A 10 W chip on a server's main board, 27 x 27 mm, needs cooling by air that is already warm. The air runs front to rear under a plastic hood, whose inside is 9.3 mm above the chip's face. Measured from the chip's centre, the hood leaves at least 29 mm free to each side and 42 mm to front and rear. The board has no mounting holes around the chip. One is fitted in each server, 3,000 a year.

With 9.3 mm of height the sink has to spread sideways. It is 40 mm wide, 52 mm long and 9 mm high, which leaves 0.3 mm under the hood, so little air slips over the fins.

A single constant section does the job, so it is sawn from extruded 6063-T6 aluminium. The base is 2.5 mm thick to carry heat out beyond the 27 mm chip. Ten fins, 1.2 mm thick, run along the air stream with 3.1 mm gaps. At 6.5 mm deep, the gaps are about twice as deep as wide, an easy die.

Fins and base offer about 0.0082 m². At an assumed 40 W/m²K, 10 W raises the sink about 30 K above the air, to be tested. The underside is plain and flat for thermal adhesive, since there is nothing to screw to.

The model, in CadQuery:

```python
"""Chipset sink."""

import cadquery as cq

CHIPSET_SINK = (40, 52, 9)


def extruded_sink(width, length, height):
    sink = cq.Workplane("XY").rect(width, length).extrude(2.5)
    fins = (
        cq.Workplane("XY")
        .rarray((width - 1.2) / 9, 1, 10, 1)
        .rect(1.2, length)
        .extrude(height)
    )
    return sink.union(fins)


result = extruded_sink(*CHIPSET_SINK)
```
